This wall closes one side of a drone's hub and holds the two sockets into which crews plug the flight packs, several times a day.

Requirements, from the wall's middle and the lower plate's inner face:
- It stands between two 1.5 mm plates, 30 mm apart, each with two slots of 12.3 x 1.8 mm at 24 mm either side of the middle. There is 85 mm of free length.
- The sockets' centres are 1 mm and 29 mm to one side, both 8 mm up.
- Each socket is 24 mm wide outside. Behind it a nose of 11 x 6.4 mm carries the leads inwards.
- Each has two M2.5 threads, 9 mm either side of its centre, for screws from inside.
- Plugs go in from above, on an axis 9 mm outside the wall's outer face, so hand forces run along the wall and also bend it.
- One per drone, 200 a year.

Plug forces run parallel to the wall, and in that direction even thin sheet is stiff. But they act 9.75 mm from the sheet's middle, so they also bend it. I reckon with a push of 100 N, which makes 975 N mm. With the sheet held at its long edges, 22/30 of that, or 715 N mm, bends it at the height of the screws. If only the 6.2 mm of metal left there within the socket's width carries it, the stress is about 310 MPa; 7075-T6 yields at about 460 MPa. I use 1.5 mm 7075-T6, cut by laser. At 200 a year that needs no tooling, and every opening comes in the same cut.

Each nose passes through a 12 x 8 mm window with 1.5 mm corners, which leaves 0.5 mm at its sides and 0.8 mm above and below. The M2.5 screws have 2.9 mm holes. About 1.5 mm of metal remains between window and screw hole, as much as the sheet is thick. Below the windows there is 4 mm.

The wall is 84 mm long. Its four 12 mm tabs sit in the plates' slots with 0.15 mm of play a side and keep it in place. Its long edges bear on the plates: the lower one takes the push of a plug, the upper one the pull.

The model, in CadQuery:

```python
"""Socket wall, drawn flat with Y up. The origin is at mid-height, 15 mm above the lower plate's inner face."""

import cadquery as cq

PLATE_T = 1.5
HUB_ROOM = 30
WALL_L = 84
TAB_L = 12
TAB_AT = 24
SOCKET_MID = 15
SOCKET_AT = 14
SOCKET_BOLT = 9
SOCKET_UP = 8


def wall():
    tabs = (
        cq.Workplane("XY")
        .pushPoints([(TAB_AT, 0), (-TAB_AT, 0)])
        .rect(TAB_L, HUB_ROOM + 2 * PLATE_T)
        .extrude(PLATE_T)
    )
    return cq.Workplane("XY").rect(WALL_L, HUB_ROOM).extrude(PLATE_T).union(tabs)


SOCKET_Y = SOCKET_UP - HUB_ROOM / 2

sockets = [(SOCKET_MID + s * SOCKET_AT, SOCKET_Y) for s in (1, -1)]
bolts = [(x + s * SOCKET_BOLT, y) for x, y in sockets for s in (1, -1)]

openings = (
    cq.Workplane("XY")
    .pushPoints(sockets)
    .rect(12, 8)
    .extrude(PLATE_T)
    .edges("|Z")
    .fillet(1.5)
)
bolt_holes = cq.Workplane("XY").pushPoints(bolts).circle(2.9 / 2).extrude(PLATE_T)

result = wall().cut(openings).cut(bolt_holes)
```
